At each end of a drone's frame this part forms the floor of an electronics bay, carries a circuit board and gives the plastic cover something to be fastened to; 800 a year. The datum is the middle of the frame member above it, which has M5 threads in its underside at ±30 and ±100 mm: the board, 180 × 70 mm, is centred 53 mm ahead, with holes 85 mm out and 30 mm fore and aft of its centre, and two more on its centre line, 30 mm behind and 26 mm ahead. The cover's 2 mm skirt starts 3.5 mm below the member and leans in 1°; its outside runs from 207 mm out and 28 mm ahead to 157 mm out and 100 mm ahead, though it is cut away for the arm as far as 56 mm ahead, then straight across except for a nose, 104 mm wide at its tip, that reaches 117 mm ahead, and leads leave downward on the left, looking ahead, 132 mm out and 25 mm ahead. On each side, 178 mm out and 4 mm ahead, stands a landing leg with a collar 54 mm across, which reaches up past the member's underside.

A light floor with holes in exact places and a few upright faces is a sheet job. I use 1.2 mm 5052-H32, laser-cut, which bends at an inside radius of one thickness without cracking, and anodise it.

The sheet lies flat against the frame member on four screws in 5.5 mm holes. Toward the front the outline follows the cover just inside its skirt and runs on into the nose.

Four tabs, 24 mm wide with 20 mm of flat height, are bent up through 91°, so that they lie flat against the leaning skirt. Two face forward and one faces out at each slanted side, so the cover is held in both directions. Sheet this thin holds no thread, so each tab has a 5.4 mm hole for a pressed-in M4 nut. The board's six standoffs press into 4.2 mm holes.

An 18 mm hole takes a grommet for the leads. There is one on one side only. The same tray serves the other end of the frame, turned half round.

The model, in build123d:

```python
"""Tray. Ahead is -y. The brief's datum, the middle of the frame member, is at x = 0, y = -303; z = 0 is the floor's underside, 1.2 mm below the member."""

import math
from collections import namedtuple
from build123d import *

ARM_Z = 615
RAIL_H = 75
CROSS_Y = 303
FRAME_BOTTOM = ARM_Z - RAIL_H / 2
TRAY_SCREWS_X = (-100, -30, 30, 100)
COVER_WALL = 2
COVER_DRAFT = 1
COVER_RIM = 574
COVER_PLAN = [(207, -255), (-207, -255), (-207, -331), (-157, -403), (157, -403), (207, -331)]
SHEET, TAB_W, TAB_H, CLINCH_HOLE = 1.2, 24, 20, {3: 4.2, 4: 5.4}
BOARD_Y = -356
BOARD_HOLES = [(0, -26), (0, 30), *((x, y) for x in (-85, 85) for y in (-30, 30))]
LEAD_WAY, GROMMET_HOLE = (132, -328), 18
UP = (0, 0, 1)
CLEAR = {2.5: 2.9, 3: 3.4, 4: 4.5, 5: 5.5, 6: 6.6, 8: 9}


def sin(degrees):
    return math.sin(math.radians(degrees))


def cos(degrees):
    return math.cos(math.radians(degrees))


def tan(degrees):
    return math.tan(math.radians(degrees))


def rod(at, along, d, length):
    return Solid.make_cylinder(d / 2, length, Plane(at, z_dir=along))


def outline(points, plane=Plane.XY):
    """A face through corners (u, v) or (u, v, radius)."""
    edges, ends = [], []
    for k, corner in enumerate(points):
        before, at, after = (Vector(*points[(k + step) % len(points)][:2]) for step in (-1, 0, 1))
        if len(corner) < 3 or not corner[2]:
            ends.append((at, at))
            continue
        a, b = (before - at).normalized(), (after - at).normalized()
        half = a.get_angle(b) / 2
        reach = corner[2] / tan(half)
        ends.append((at + a * reach, at + b * reach))
        edges.append(Edge.make_three_point_arc(ends[-1][0], at + (a + b).normalized() * corner[2] * (1 / sin(half) - 1), ends[-1][1]))
    edges += [Edge.make_line(p[1], q[0]) for p, q in zip(ends, ends[1:] + ends[:1]) if (p[1] - q[0]).length > 1e-5]
    face = Face(Wire.combine(edges)[0])
    return plane * (face if face.normal_at().Z > 0 else -face)


def spot(at, way, x_dir=None):
    """A place whose z points the given way."""
    return Location(Plane(at, x_dir=x_dir, z_dir=way))


Sheet = namedtuple("Sheet", "thickness floor holes windows flanges", defaults=((), (), ()))
Flange = namedtuple("Flange", "start end angle length holes flanges", defaults=((), ()))


def flange_places(flange, thickness):
    """Where a flange's bend begins and where its flat begins, and its width. The inside radius is one thickness."""
    edge = Vector(*flange.end) - Vector(*flange.start)
    root = spot((*flange.start, 0), UP, (edge.Y, -edge.X, 0))
    pivot = Pos(0, 0, 2 * thickness if flange.angle > 0 else -thickness)
    return root, root * pivot * Rot(0, -flange.angle, 0) * pivot.inverse(), edge.length


def flange_outline(flange, width):
    tip = 0 if flange.flanges else 4
    return [(0, 0), (flange.length, 0, tip), (flange.length, width, tip), (0, width)]


TRAY_Z = FRAME_BOTTOM - SHEET


def tray_tabs():
    """Four tabs that lean with the cover's skirt."""
    tabs = []
    for a, b, along in ((COVER_PLAN[2], COVER_PLAN[3], 58), (COVER_PLAN[3], COVER_PLAN[4], 50), (COVER_PLAN[3], COVER_PLAN[4], -50), (COVER_PLAN[4], COVER_PLAN[5], -58)):
        way = (Vector(*b) - Vector(*a)).normalized()
        inward = COVER_WALL / cos(COVER_DRAFT) + 2 * SHEET / cos(COVER_DRAFT) + (TRAY_Z + 2 * SHEET - COVER_RIM) * tan(COVER_DRAFT)
        middle = Vector(*(a if along > 0 else b)) + way * along + Vector(-way.Y, way.X) * inward
        start, end = middle - way * TAB_W / 2, middle + way * TAB_W / 2
        tabs.append(Flange((start.X, start.Y), (end.X, end.Y), 90 + COVER_DRAFT, TAB_H, [(TAB_H / 2 + 1, TAB_W / 2, CLINCH_HOLE[4])]))
    return tabs


def tray_sheet():
    side, front, _, _ = tray_tabs()
    way = (Vector(*side.end) - Vector(*side.start)).normalized()
    first, knee = Vector(*side.start) - way * 8, Vector(*side.end) + way * (front.start[1] - side.end[1]) / way.Y
    half = [(-146, -292, 4), (-146, -340, 4), (first.X, first.Y), (knee.X, knee.Y), (-58, front.start[1]), (-48, -415, 4)]
    holes = [*((x, -CROSS_Y, CLEAR[5]) for x in TRAY_SCREWS_X), *((x, BOARD_Y + y, CLINCH_HOLE[3]) for x, y in BOARD_HOLES), (*LEAD_WAY, GROMMET_HOLE)]
    return Sheet(SHEET, half + [(-p[0], *p[1:]) for p in half[::-1]], holes, (), tray_tabs())


sheet = tray_sheet()

t = sheet.thickness
with BuildPart() as part:
    floor = outline(sheet.floor) if isinstance(sheet.floor, list) else Face(Wire.make_circle(sheet.floor / 2))
    extrude(floor, t)
    for window in sheet.windows:
        extrude(outline(window), t, mode=Mode.SUBTRACT)
    holes = [(Location(), hole) for hole in sheet.holes]
    todo = [(Location(), flange) for flange in sheet.flanges]
    while todo:
        parent, flange = todo.pop()
        root, flat, width = flange_places(flange, t)
        axis = Axis((0, 0, 2 * t if flange.angle > 0 else -t), (0, -math.copysign(1, flange.angle), 0))
        add(parent * root * Solid.revolve(outline([(0, 0), (width, 0), (width, t), (0, t)], Plane.YZ), abs(flange.angle), axis))
        add(parent * flat * Solid.extrude(outline(flange_outline(flange, width)), (0, 0, t)))
        holes += [(parent * flat, hole) for hole in flange.holes]
        todo += [(parent * flat, child) for child in flange.flanges]
    for place, (x, y, d) in holes:
        add(place * rod((x, y, -0.2), UP, d, t + 0.4), mode=Mode.SUBTRACT)

result = part.part
```
